We need the running surface for a robot's drive wheel. The steel hub is 170 mm in diameter and 60 mm wide, and the axle stands 100 mm above the floor. The wheel presses on dry, dusty concrete with 1,080 N at rest and up to 1,360 N in a hard stop, when it must pass 640 N of braking force. Peak torque is 100 N m. It runs at up to 1.5 m/s all day and scrubs when the robot turns on the spot. The output bearings end 5 mm inboard of the wheel's middle, so the load should stay near the middle even when the floor isn't quite level across it.

Grip and wear on concrete call for an elastomer that is bonded on, since a loose ring could creep under braking. I choose polyurethane rubber of about 92 Shore A, pressed and cured onto the finished hub in a mould.

The radii leave 15 mm of rubber. Peak torque spreads over the whole bond: 100,000 N mm / (85 mm x 32,000 mm²) is about 0.04 MPa on average, so the plain cylinder of the hub is enough and needs no keys.

The tread is crowned by 1 mm, from a radius of 100 in the middle to 99 at the shoulders. This keeps the contact near the middle, close to the bearings, and gives the mould halves a slope to draw off along the axle. The shoulders are rounded to 4 mm, so that turning on the spot has no sharp edge to tear.

CAD program (build123d, mm):

```python
"""Wheel tread."""

from build123d import *

WHEEL_D = 200
WHEEL_W = 60
HUB_D = 170
CROWN = 1


def outline(corners):
    """A polygon of (x, y) corners; (x, y, radius) is a rounded one."""
    if sum(a[0] * b[1] - a[1] * b[0] for a, b in zip(corners, corners[1:] + corners[:1])) < 0:
        corners = corners[::-1]
    with BuildSketch() as shape:
        Polygon(*[c[:2] for c in corners], align=None)
        for x, y, *radius in corners:
            if radius:
                fillet(shape.vertices().sort_by_distance((x, y, 0))[0], radius[0])
    return shape.sketch


def lathe(corners):
    """A half section of (radius, z) corners, to revolve about z."""
    return Plane.XZ * outline(corners)


half, rim, tread = WHEEL_W / 2, HUB_D / 2, WHEEL_D / 2
with BuildPart() as tyre:
    revolve(lathe([(rim, -half), (tread - CROWN, 1 - half, 4), (tread, 0), (tread - CROWN, half - 1, 4), (rim, half)]))

result = tyre.part
```
